On the tail of a small lathe spindle, a pulley takes 375 to 750 W from a motor through one A-section V-belt, 13 × 8 mm, and moving the belt must change the speed by at least 20%. It fits a 31.97 mm seat and stops against a shoulder face only 33 mm across; measured back from that face, a parallel key 8 mm wide runs from 4 to 32 mm with its top 18 mm from the axis, spanner flats that must stay free begin at 36.5 mm, and nothing may pass 70 mm radius. The torque is 750 W / 104.7 rad/s = 7.2 N m at 1,000 rpm, the two belt strands together pull 400 N and may do so no farther back than 27 mm, and the spindle reaches 2,500 rpm among wood dust; 1,000 are needed a year.

Two grooves in one pulley give the speed change: rims of 102 and 82 mm have pitch diameters of 96.4 and 76.4 mm, a ratio of 1.26. Cast iron wears well under a dusty belt, and a solid sand casting needs only a simple pattern. Bore and grooves are turned and the keyway is broached right through.

The 36 mm width stops 0.5 mm short of the spanner flats. The bore's front edge stays sharp, because the shoulder bears on a ring only 0.5 mm wide and a chamfer would remove it.

An M6 set screw below each groove presses on the key and keeps the pulley from sliding. An 8 mm long screw ends 26 mm from the axis, 2.5 mm below the small groove's floor. The 6.6 mm access holes cut the 34° flanks only below about 10 mm depth, under the 8 mm belt. Keyway and screw holes lie on one side, so the finished pulley is balanced.

The model, in CadQuery:

```python
"""Pulley; z runs forward from its rear face, and the spindle's shoulder face is at z = 36."""

import math

import cadquery as cq

SLIP = 0.03
EDGE = 0.5
PULLEY_W = 36
LARGE_D = 102
LARGE_W = 19
SMALL_D = 82
VEE_W, VEE_DEPTH, VEE_ANGLE = 12.7, 12.5, 34
VEES = [(LARGE_D / 2, PULLEY_W / 4), (SMALL_D / 2, 3 * PULLEY_W / 4)]
PULLEY_BORE = 32
KEY_W = 8
KEYWAY_R = 18.3
KEYWAY_W = KEY_W + SLIP
SET_D = 6
SET_HOLE = 6.6
SET_THREAD_R = 27.5

pulley = (
    cq.Workplane("XZ")
    .polyline([
        (LARGE_D / 2 - EDGE, 0),
        (LARGE_D / 2, EDGE),
        (LARGE_D / 2, LARGE_W - EDGE),
        (LARGE_D / 2 - EDGE, LARGE_W),
        (SMALL_D / 2, LARGE_W),
        (SMALL_D / 2, PULLEY_W - EDGE),
        (SMALL_D / 2 - EDGE, PULLEY_W),
        (PULLEY_BORE / 2, PULLEY_W),
        (PULLEY_BORE / 2, EDGE),
        (PULLEY_BORE / 2 + EDGE, 0),
    ])
    .close()
    .revolve(360, (0, 0, 0), (0, 1, 0))
)

vee_floor = VEE_W - 2 * VEE_DEPTH * math.tan(math.radians(VEE_ANGLE / 2))
for rim, z in VEES:
    vee = (
        cq.Workplane("XZ")
        .polyline([
            (rim, z - VEE_W / 2),
            (rim, z + VEE_W / 2),
            (rim - VEE_DEPTH, z + vee_floor / 2),
            (rim - VEE_DEPTH, z - vee_floor / 2),
        ])
        .close()
        .revolve(360, (0, 0, 0), (0, 1, 0))
    )
    pulley = pulley.cut(vee)

keyway = cq.Workplane("XY").box(KEYWAY_R, KEYWAY_W, PULLEY_W, centered=(False, True, False))
pulley = pulley.cut(keyway)

result = (
    pulley.copyWorkplane(cq.Workplane("YZ", origin=(LARGE_D / 2, 0, 0)))
    .pushPoints([(0, z) for rim, z in VEES])
    .cboreHole(SET_D, SET_HOLE, LARGE_D / 2 - SET_THREAD_R, LARGE_D / 2)
)
```
